A hydraulic cylinder ends in a 50 mm round clevis with a 26 mm slot and a 16 mm pin pressed through its cheeks; from the pin's centre the slot's floor is 23 mm one way and the cheeks' ends are 19 mm the other. This part anchors that pin to a 9.53 mm side plate, which has two 13.5 mm holes 86 mm apart and is reached from outside with M12 x 30 screws on 3 mm washers. It takes 30 kN of push toward the plate and 18 kN of pull, and must let the cylinder swing 2 degrees each way and rock 1 degree, outdoors, in a run of 2,000 a year.

A plain block that fills the clevis slot does this. It is S355 bar, 112 x 25 x 44 mm, sawn, drilled, tapped and painted.

The pivot hole is 23 mm from the seat, so the cheeks' ends stay 4 mm off the plate and still clear it at 2 degrees of swing. The block ends 21 mm past the pin, 2 mm short of the slot's floor. Under push the pin's play takes 0.25 mm of the gap, which leaves 1.75 mm. At 2 degrees the clevis dips 0.9 mm at its rim, so it stays clear. A block 45 mm high would touch the floor under push at about 1.7 degrees, short of the 2. The hole is 16.5 mm, and this half millimetre over a 25 mm width allows about 1 degree of rock.

The pin bears with 30 kN / (16 x 25) = 75 MPa. Two M12 threads, 21 mm deep, face the plate. The screws reach 17.5 mm into them and carry 9 kN each in pull.

CAD program (FreeCAD, mm):

```python
"""Base. It seats on z = 0."""

import FreeCAD as App
import Part
from FreeCAD import Vector

SCREW_D = 12
SCREW_PITCH = 86
BASE_L = 112
BASE_W = 25
BASE_T = 44  # 2 mm short of the slot's floor, for the swing under push
BASE_TAP = 21
PIVOT_AT = 23
PIVOT_D = 16
PIVOT_PLAY = 0.5

base = Part.makeBox(BASE_L, BASE_W, BASE_T, Vector(-BASE_L / 2, -BASE_W / 2, 0))
for x in (-SCREW_PITCH / 2, SCREW_PITCH / 2):
    base = base.cut(Part.makeCylinder(SCREW_D / 2, BASE_TAP, Vector(x, 0, 0)))
    base = base.cut(Part.makeCylinder(10.2 / 2, BASE_TAP + 5, Vector(x, 0, 0)))

pivot = [
    Part.makeCylinder(
        (PIVOT_D + PIVOT_PLAY) / 2, BASE_W, Vector(0, 0, PIVOT_AT), Vector(0, side, 0)
    )
    for side in (-1, 1)
]

result = base.cut(pivot)
Part.show(result)
```
